Body of a foam gripper that lifts 40 kg cartons, 200 a year. It spreads vacuum from one ejector to 20 valves, and every gram of it rides on the arm.

Datum: centre of the top face, z down.
- Above: a stem foot, 90 across, on four M6 at (±33, ±15).
- Below: a 250 x 370 cover with corners of 10 closes it. Valves stand 8 mm up from the cover, 10 mm hexagons, at x = ±42 and ±92, y = ±29, ±87, ±145, but none at (±42, ±29).
- Inside: the ejector, 50 x 300 x 22.8, long side along y. It draws through its sides. Three 24.6 mm spigots with O-rings leave upward at y = -132, 0 and 132.

Vacuum is 50 kPa. Packing halls are dusty, so the cover comes off for cleaning.

The ejector's 22.8 mm height sets the depth: pockets of 23 under a 4 mm roof make a plate 27 thick. I mill it from 6061-T6 plate, all chambers from below in one clamping. A welded box would leak at its seams and need flattening.

A central pocket of 53 x 306 takes the ejector. Outer pockets hold the valves, and two channels, 18 deep, join them to the centre. Solid, the plate would weigh 6.7 kg; about 2.8 remain. Over the widest pockets, 77 x 122, the vacuum stresses the roof by only some 9 MPa.

Metal stays where screws need it. Full-depth lands beside the ejector carry the stem's four M6 threads, 14 deep and blind, so they can't leak. A 15 mm rim seals against the cover. Twelve blind M3 threads hold that: ten round the rim and two in the lands.

The three spigot holes are reamed to 25 for the O-rings.

The model, in CadQuery:

```python
"""Vacuum plate. The origin is the brief's datum, but z points up here: the top face lies at z = 0, the cover's face at z = -27."""

import cadquery as cq

LEAD = 0.5  # lead-in chamfer
STEM_SCREWS = (66, 30)
PLATE_W = 250
PLATE_L = 370
PLATE_H = 27
PLATE_R = 10
CHAMBER_DEPTH, CHANNEL_DEPTH, CHAMBER_R = 23, 18, 8
CHAMBERS = [*[(sx * 33, sx * 110, sy * 48, sy * 170) for sx in (-1, 1) for sy in (-1, 1)], (60, 110, -70, 70), (-110, -60, -70, 70), (-26.5, 26.5, -153, 153)]
CHANNELS = [(-50, 50, 100, 130), (-50, 50, -130, -100)]  # from the ejector's chamber to the outer ones
PORT_SCREWS = [(x, y) for x in (-117.5, 117.5) for y in (-170, -57, 57, 170)] + [(0, -170), (0, 170), (-45, 0), (45, 0)]
EJECTOR_PORT = 25
EJECTOR_PORTS = (-132, 0, 132)
DOWN = (0, 0, -1)
PITCH = {3: 0.5, 6: 1}


def tapped(m, thread):
    """Sizes of a blind tapped hole for cboreHole. Threads stand at their major diameter."""
    pitch = PITCH[m]
    return m - pitch, m, thread, thread + 3 * pitch


def pocket(x0, x1, y0, y1, depth):
    return (
        cq.Workplane("XY", origin=((x0 + x1) / 2, (y0 + y1) / 2, -PLATE_H))
        .box(abs(x1 - x0), abs(y1 - y0), depth, centered=(True, True, False))
        .edges("|Z")
        .fillet(CHAMBER_R)
    )


def from_below(z):
    return cq.Workplane(cq.Plane(origin=(0, 0, z), xDir=(1, 0, 0), normal=DOWN))


ROOF_Z = CHAMBER_DEPTH - PLATE_H

plate = (
    cq.Workplane("XY", origin=(0, 0, -PLATE_H))
    .box(PLATE_W, PLATE_L, PLATE_H, centered=(True, True, False))
    .edges("|Z")
    .fillet(PLATE_R)
)
for pockets, depth in ((CHAMBERS, CHAMBER_DEPTH), (CHANNELS, CHANNEL_DEPTH)):
    for sides in pockets:
        plate = plate.cut(pocket(*sides, depth))

plate = (
    plate.copyWorkplane(cq.Workplane("XY"))
    .rect(*STEM_SCREWS, forConstruction=True)
    .vertices()
    .cboreHole(*tapped(6, 14))
)
plate = (
    plate.copyWorkplane(from_below(ROOF_Z))
    .pushPoints([(0, y) for y in EJECTOR_PORTS])
    .cskHole(EJECTOR_PORT, EJECTOR_PORT + 2 * LEAD, 90)
)
plate = (
    plate.copyWorkplane(from_below(-PLATE_H))
    .pushPoints(PORT_SCREWS)
    .cboreHole(*tapped(3, 8))
)

result = plate
```
